Passes a count between neighbouring drums of a turn counter, and locks the higher drum between carries. 25,000 a year.

- Runs dry on a 3 mm steel shaft, between fins 12.4 mm apart. Datum: the lower drum's fin. Drum axis 21.2 mm away.
- Lower drum: a locking ring, 16.2 mm radius, up to 1.2 mm, notched between two module 1.5 teeth; these are set as on a 20-tooth gear and run up to 3.2 mm. Once a turn they must move the pinion a quarter turn.
- Higher drum: 20 teeth, module 1.5, from 6.1 to 8.2 mm, then a rim of 16.55 mm radius. It must move two teeth per carry.
- For zeroing, the pinion lifts out of mesh and drops back. A flat spring leaf, from 8.5 to 11.3 mm, must hold it in quarter-turn steps meanwhile.
- The first pinion is driven constantly by a 20-tooth wheel, from 0.7 to 3.2 mm.
- Drums are acetal. Damp air; two-half moulds.

A quarter turn has to equal two teeth, so the pinion has eight teeth of module 1.5. It is moulded in nylon, which runs dry against acetal. The 21.2 mm centres are 0.2 mm more than the teeth need, which leaves room for nylon to swell in damp air.

The length is split into three bands. In the first 1.8 mm only every other tooth is present. Two of these four straddle the lower drum's ring and cannot turn, which locks the higher drum. Up to 7.4 mm all eight teeth are full, to meet the carry teeth and the higher drum.

Beyond that the drum's rim leaves only 21.2 − 16.55 = 4.65 mm of radius. The last band is therefore a square with corners at 4 mm. Its flats line up with the four long teeth, so a leaf pressing on one sets them in step.

The teeth end in points and slip back into mesh. The pinion is 12.2 mm long, with 0.1 mm of play at each fin.

The model, in build123d:

```python
"""Carry pinion. Eight teeth, of which every other one runs on to lock against the drum's ring, and a square that the locating spring sets in step with those four."""

from math import acos, cos, degrees, radians, sin, tan
from build123d import *

def polar(r, angle, at=(0, 0)):
    return at[0] + r * cos(radians(angle)), at[1] + r * sin(radians(angle))


MODULE = 1
PRESSURE_ANGLE = 20
DRUMS = 5
CARRY_Z = 8
CARRY_MODULE = 1.5
CARRY_LASH = 0.1
CARRY_AT = 95
CASE = 40
CLIP_T = 0.6
BUSH_L = 3
BUSH_T = 0.75
END_PLAY = 0.1  # at each end of a pinion
STACK_END = CASE + BUSH_T - BUSH_L - END_PLAY - CLIP_T
DRUM_PITCH = 13.8
BAND = (4.8, 9.8)
LOCK_W = 1.8
CARRY_TIP = (7.3, 7.7)
DRUM_X = [STACK_END - (DRUMS - i) * DRUM_PITCH for i in range(DRUMS)]
ROD_D = 3
SIDE_ROOM = 0.7
FIN_T = 1.4
CARRY_X = [x - DRUM_PITCH + BAND[1] + SIDE_ROOM for x in DRUM_X]
CARRY_W, CARRY_L = DRUM_X[0] + BAND[0] - SIDE_ROOM - CARRY_X[0], DRUM_PITCH - FIN_T - 2 * END_PLAY
SQUARE_R = 4
LEAF_AT = 50


def outline(*corners):
    """A polygon; a corner (x, y, r) is rounded."""
    with BuildSketch() as sketch:
        Polygon(*[c[:2] for c in corners], align=None)
        for x, y, r in (c for c in corners if len(c) == 3):
            fillet(sketch.vertices().sort_by_distance((x, y, 0))[0], r)
    return sketch.sketch


def turned(*corners):
    """An outline of (radius, z) revolved about z."""
    with BuildPart() as part:
        with BuildSketch(Plane.XZ):
            add(outline(*corners))
        revolve(axis=Axis.Z)
    return part.part


def prism(shape, plane, start, end):
    """A sketch extruded between two distances from a plane."""
    with BuildPart() as part:
        with BuildSketch(plane.offset(start)):
            add(shape)
        extrude(amount=end - start)
    return part.part


def teeth(z, lash, module=MODULE, tip=None, point=None, only=None):
    """An involute gear's outline with tooth 0 on +x. Teeth that drop into mesh end in a point."""
    pitch = module * z / 2
    base, root, tip = pitch * cos(radians(PRESSURE_ANGLE)), pitch - 1.25 * module, tip or pitch + module
    roll = lambda r: degrees(tan(acos(base / r)) - acos(base / r))
    flank = lambda r, side: polar(r, side * (90 / z - degrees(lash / 2 / pitch) + roll(pitch) - roll(max(r, base))))
    start = max(base, root - 0.1)
    with BuildSketch() as tooth:
        with BuildLine():
            for side in (-1, 1):
                ThreePointArc(*[flank(r, side) for r in (start, (start + tip) / 2, tip)])
            (Polyline if point else ThreePointArc)(flank(tip, -1), (point or tip, 0), flank(tip, 1))
            Polyline(flank(start, 1), flank(root - 0.5, 1), flank(root - 0.5, -1), flank(start, -1))
        make_face()
    with BuildSketch() as gear:
        Circle(root)
        with Locations(*[Rot(0, 0, 360 * k / z) for k in only or range(z)]):
            add(tooth.sketch)
    return gear.sketch


def core_pins(d, start, parting, end):
    """A moulded bore, drafted both ways from the parting."""
    return turned((0, start), *[(d / 2 + 0.01 * abs(z - parting), z) for z in sorted({start, parting, end})], (0, end))


flank, point = CARRY_TIP
with BuildPart() as pinion:
    add(prism(teeth(CARRY_Z, CARRY_LASH, CARRY_MODULE, flank, point, range(1, CARRY_Z, 2)), Plane.XY, 0, LOCK_W))
    add(prism(teeth(CARRY_Z, CARRY_LASH, CARRY_MODULE, flank, point), Plane.XY, LOCK_W, CARRY_W))
    add(turned((0, 0), (point - 1, 0), (point + 1, 0.6), (point + 1, CARRY_W - 0.6), (point - 1, CARRY_W), (0, CARRY_W)), mode=Mode.INTERSECT)  # bevels the tips at both ends of the teeth, to drop in between the drums' rims
    with BuildSketch(Plane.XY.offset(CARRY_W)):
        RegularPolygon(SQUARE_R, 4, rotation=LEAF_AT - CARRY_AT + 45)
    extrude(amount=CARRY_L - CARRY_W, taper=0.6)
    add(core_pins(ROD_D + 0.15, 0, LOCK_W, CARRY_L), mode=Mode.SUBTRACT)

result = pinion.part
```
